Two links move each finger of a robot's gripper. This part joins their ends and holds a fingertip that can be changed. Datum: the inner link's pin, along Z; Y points to the tip and X away from the work.

- Inner link: 4 mm pin at (0, 0). Outer link: 4 mm pin at (9, −3). Both links are forks with 24.4 mm between their cheeks, centred on Z = 0. Webs join the cheeks 13 mm from the inner pin and 21 mm from the outer, with 4.5 mm corners. Shut, the links run from these pins toward −Y, the inner one leaning 8° toward +X and the outer one 31°. They turn 46° against this part from shut to open, and about 80° in all when the finger curls round the work.
- Fingertip: seats on a flat face at X = 0 from Y = 6 to 15, and on an end face at Y = 15. Two M3 screws enter from +X at Y = 10.5, Z = ±5.
- The opposite finger comes to X = −6.5 when shut; stay 1 mm clear of it.
- Grip: 160 N toward +X, as far out as Y = 41.5.
- Juice, wiping, frequent changes of tip.
- 4,000 a year.

The pins are only 9.5 mm apart, so they carry far more than the grip. Balance about the outer pin gives 160 x 44.5 / 8.5 = 840 N on the inner one, and the outer takes about 880 N. Spread over the full 24 mm of width, that is 880 / (4 x 24) = 9 MPa in the holes. But the cheeks load the pins from outside, so they bend and bear mostly near the mouths: on 4 mm at each end it is 880 / (4 x 8) = 28 MPa, which aluminium still bears.

I mill the part from 6061-T6, ream both holes and anodise it against juice. Its width leaves 0.2 mm to each link cheek.

The tip sits on a tongue 5 mm thick, from X = −5 to 0, which keeps 1.5 mm from the other finger. Across the screw holes, without help from the tip, the tongue sees 160 x 31 / 69 = 72 MPa. The grip pries at the tip, and each screw then holds about 160 x 35.5 / 4.5 / 2 = 630 N in 4.5 mm of thread. Frequent changes of tip would wear out a thread in bare aluminium, so both holes take stainless wire thread inserts, M3 x 4.5 long, fitted after anodising and with their tangs broken off. Their holes are about 3.7 mm wide; plain M3 holes would save the tongue only 6 MPa. Corners round the pins have 4 mm radii. The part ends at X = 15, which leaves 4 mm outside the outer pin's hole. Nothing fastens further out, where a longer heel with a slot would only give juice a place to collect.

The part in OpenSCAD (millimetres):

```openscad
// Finger carrier.

$fn = 96;

SUNK = 0.2;  // countersunk heads lie this far under the face
NOSE_T = 24;
INNER_PIVOT = [15.5, 107];
OUTER_PIVOT = [24.5, 104];
LINK_W = 10;
PIN = 4;
HEEL = 15;
TONGUE = 15;
TIP_OUT = 5.5;
TIP_SCREW_Y = 10.5;
TIP_SCREW_Z = 5;
INSERT_HOLE = 3.7;  // across the thread that is tapped for an M3 x 4.5 wire thread insert
CORNER_R = 4;

outer = OUTER_PIVOT - INNER_PIVOT;
half = LINK_W / 2;

module plan() {
    difference() {
        union() {
            // heel, with rounded corners
            offset(r = CORNER_R) offset(delta = -CORNER_R)
                polygon([
                    [-half, half],
                    [-half, -4],
                    [outer.x, outer.y - 6],
                    [HEEL, outer.y - 4],
                    [HEEL, half]
                ]);
            // tongue, with sharp corners
            translate([-half, 0]) square([half, TONGUE]);
        }
        for (p = [[0, 0], outer])
            translate(p) circle(d = PIN);
    }
}

module tip_screw_holes() {
    for (z = [TIP_SCREW_Z, -TIP_SCREW_Z])
        translate([TIP_OUT - SUNK, TIP_SCREW_Y, z])
            rotate([0, -90, 0])
                cylinder(d = INSERT_HOLE, h = 12);
}

difference() {
    linear_extrude(height = NOSE_T, center = true) plan();
    tip_screw_holes();
}
```
